- What it does: base of a truck's steering tiller. It turns with the tiller and carries the joint in which the tiller tilts.
- Datum: the upright swivel axis and this part's underside; y counts toward the forks.
- Spindle: steel, a Ø32 shoulder under the part and a Ø24.8 stub, bored Ø13 for cables.
- Two upright steel lugs stand on it: x = ±10 to ±18, y = -36 to 24.
- A stop lug hangs from it: x = ±10, y = -47.5 to -37.5.
- A hardened detent bush, Ø8 and 8 mm long, faces down at y = 46.
- A plastic cover of Ø109 inside surrounds it, with a screw hole for M4 on each side (±x), 5 mm up.
- Load: 135 N m of tilting moment from the operator.
- Make 200 a year.

The neighbours are steel pieces that weld on, a bush that presses in and a cover that is screwed on. A laser-cut disc of S355 takes them all.

It is Ø108, so the cover slips over with half a millimetre all round, and the stop lug and the bush still find metal. Thickness is 10 mm: across the middle, with the Ø25 spindle hole taken out, 135,000 N mm / 1,383 mm³ gives 98 MPa. At 5 mm it would be about 390 MPa.

The same 10 mm suits the fittings. The cover's screws enter the rim at mid-height, where M4 threads 10 mm deep keep 3 mm of steel above and below. The detent bush is 8 mm long and stays inside the plate.

The bush's bore is finished to 7.97 mm for a press fit, 46 mm from the axis, with 4 mm left to the rim. The spindle's stub passes through the middle and is welded, so cables run straight up between the lugs.

The model, in CadQuery:

```python
"""Turret plate."""

import cadquery as cq

TURRET_PLATE = (108, 10)
DETENT_AT = (0, 46)
DETENT_BUSH = (8, 8)
PITCH = {3: 0.5, 4: 0.7, 5: 0.8, 6: 1, 8: 1.25, 10: 1.5, 12: 1.75, 16: 2}  # ISO 261 coarse
TIGHT = {4: 3.98, 6: 5.98, 8: 7.97, 10: 9.97, 12: 11.97}  # reamed seats in which m6 dowels stay
RIGHT = (1, 0, 0)
LEFT = (-1, 0, 0)
AFT = (0, 1, 0)


def tapped(d, depth, on):
    """Blind threads below the plane, drilled three pitches deeper."""
    thread = cq.Workplane(on).circle(d / 2).extrude(-depth)
    drill = cq.Workplane(on).circle(round(d - PITCH[d], 1) / 2).extrude(-(depth + 3 * PITCH[d]))
    return thread.union(drill)


d, t = TURRET_PLATE
plate = (
    cq.Workplane("XY")
    .circle(d / 2)
    .circle(25 / 2)
    .pushPoints([DETENT_AT])
    .circle(TIGHT[DETENT_BUSH[0]] / 2)
    .extrude(t)
)
for way in (LEFT, RIGHT):
    plate = plate.cut(tapped(4, 10, cq.Plane((way[0] * d / 2, 0, t / 2), AFT, way)))

result = plate
```
